Design the holder for a small optical sensor inside the hollow nose of a lifting beam. It must keep the sensor's aim while the vehicle runs and brakes.

Datum: the point midway between two fixing holes, on the nose's outer front face; y runs inward, z up.

- Fixing holes: 4.5 mm at x = ±55, countersunk outside. The sheet is 4 mm, and its inner face is flat for x = ±67.
- Sensor: M18 x 1 barrel, 40 g with its plug, held between a 24 mm hexagon collar and a 24 mm nut. Its axis passes through y = 69, z = 47 and rises 20 degrees toward the front.
- Above, the nose's lining is at z = 67 where y = 74.
- Behind, a 16 mm bar crosses at y = 98, z = 60.
- The fixings can be turned only from outside.
- 600 a year.

Screws can be driven only from outside, so the threads must belong to the bracket. I give it two 5.4 mm holes for pressed-in clinch nuts, in a bar 126 x 14 mm that lies flat behind the nose's face and spreads the fixings well apart.

From the bar a 30 mm wide tongue goes up, back along a shelf 21 mm above the hole line, and up again, leaning back 20 degrees from vertical. That last leaf stands square to the sensor's axis, so collar and nut seat flat on it. Its 18.3 mm hole clears the thread, and the 30 mm width backs the 24 mm nut. The leaf ends at about z = 60, some 7 mm under the lining.

For 40 g, 2 mm DC01 sheet is ample. It is laser-cut and folded, so the angle comes from the press brake without special tooling.

The model, in build123d:

```python
"""Sensor bracket. x and y are the brief's; z = 0 lies 151 below its datum, so the fixing holes stand at z = 151."""

import math
from build123d import *

CLINCH_HOLE = 5.4
WALL = 4
FACE_SCREWS = [(x, 151) for x in (-55, 55)]
BRACKET_T, BRACKET_BAR, BRACKET_TONGUE, BRACKET_KNEE = 2, (126, 14), 30, 172
BARREL_D, BARREL_Y, BARREL_Z, BARREL_RISE = 18, 69, 198, 20
BARREL_FRAME = Pos(0, BARREL_Y, BARREL_Z) * Rot(90 - BARREL_RISE, 0, 0)  # z along the sensor's axis, toward the front


def outline(*corners):
    """A sketch through corners (x, y) or (x, y, radius)."""
    with BuildSketch() as sketch:
        Polygon(*[c[:2] for c in corners], align=None)
        for corner in corners:
            if len(corner) > 2:
                fillet(sketch.vertices().sort_by_distance(corner[:2])[0], corner[2])
    return sketch.sketch


def folded(path, t, r):
    """Section of a sheet that lies t thick to the left of path, with bends of inner radius r."""
    points = [Vector(p) for p in path]
    lefts = [(b - a).normalized().rotate(Axis.Z, 90) for a, b in zip(points, points[1:])]
    near, far = [tuple(points[0])[:2]], [tuple(points[0] + lefts[0] * t)[:2]]
    for point, a, b in zip(points[1:], lefts, lefts[1:]):
        inner, outer = (r, r + t) if a.cross(b).Z > 0 else (r + t, r)
        near.append((*tuple(point)[:2], outer))
        far.append((*tuple(point + (a + b) * (t / (1 + a.dot(b))))[:2], inner))
    return outline(*near, tuple(points[-1])[:2], tuple(points[-1] + lefts[-1] * t)[:2], *far[::-1])


def facing(point, way):
    return Location(Plane(point, z_dir=way))


def drill(points, d):
    """Holes along z through the part that is being built."""
    with Locations(*points):
        Hole(d / 2)


top = tuple((BARREL_FRAME * Pos(0, BRACKET_TONGUE / 2 - 1)).position)[1:]
foot = (BARREL_Y - (BARREL_Z - BRACKET_KNEE) * math.tan(math.radians(BARREL_RISE)), BRACKET_KNEE)
bar_z = FACE_SCREWS[0][1]
with BuildPart() as bracket:
    with BuildSketch(Plane.YZ):
        add(folded([top, foot, (WALL, BRACKET_KNEE), (WALL, bar_z)], BRACKET_T, BRACKET_T))
    extrude(amount=BRACKET_TONGUE / 2, both=True)
    with BuildSketch(Plane.XZ.offset(-WALL)):
        with Locations((0, bar_z)):
            RectangleRounded(*BRACKET_BAR, 3)
    extrude(amount=-BRACKET_T)
    drill([facing((x, 0, z), (0, 1, 0)) for x, z in FACE_SCREWS], CLINCH_HOLE)
    drill([BARREL_FRAME], BARREL_D + 0.3)

result = bracket.part
```
